This part cools the rectifier, diode and transistor of a 1.5 kW treadmill drive, about 40 W in all, in air moved by the motor's fan. It stands on a 1.6 mm circuit board, held by two M3 screws from below, 144 mm apart. Take the middle of that screw line as datum. The parts' flat backs stand 7 mm to one side of the line, and the rectifier's live leads enter the board 10 mm from it. M3 screws hold the parts at 59.5, −14.5 and −43.5 mm along the line, 15, 16 and 16 mm above the board. On the other side a frame tube leaves 33 mm. Yearly need: 50,000.

Everything lies along one straight line, so a constant section will do: an aluminium 6063 extrusion, sawn to 160 mm, drilled and tapped.

A 6 mm back plate, 59 mm high, spreads the heat and gives the M3 screws enough thread. Six fins, 2.5 mm thick at 10 mm pitch, reach to 28 mm from the screw line, 5 mm short of the tube. The surface is about 0.077 m². At 15 W/m²K in moving air the rise is 40/(15 × 0.077) = 35 K, to be tested.

The parts' screws pass between the two lowest fins, so their ends stay clear. The lowest fin grows from a solid foot, which takes the board's screws in holes 9.5 mm deep. Below 4 mm the foot steps back 3 mm from the mounting face, so bare metal on the board stays 5.6 mm from the live leads.

The part in CadQuery (millimetres):

```python
"""Heat sink."""

import cadquery as cq

HEAT_SINK_FACE = -7
HEAT_SINK_L = 160
HEAT_SINK_SCREWS = (72, -72)
HEAT_SINK = [(4, 0), (-4, 0), (-4, 4), (HEAT_SINK_FACE, 4), (HEAT_SINK_FACE, 63), *[p for z in range(63, 13, -10) for p in ((28, z), (28, z - 2.5), (-1, z - 2.5), (-1, z - 10))], (28, 13), (28, 10.5), (4, 10.5)]
POWER_PARTS = (59.5, 15, 3.6), (-14.5, 16, 1.3), (-43.5, 16, 1.3)  # y, height of the screw, thickness under its head

screw_holes = cq.Workplane("XY").pushPoints([(0, y) for y in HEAT_SINK_SCREWS]).circle(3 / 2).extrude(9.5)
cross_holes = cq.Workplane("YZ").pushPoints([(y, z) for y, z, _ in POWER_PARTS]).circle(3 / 2).extrude(60, both=True)

result = (
    cq.Workplane("XZ")
    .polyline(HEAT_SINK)
    .close()
    .extrude(HEAT_SINK_L / 2, both=True)
    .cut(screw_holes)
    .cut(cross_holes)
)
```
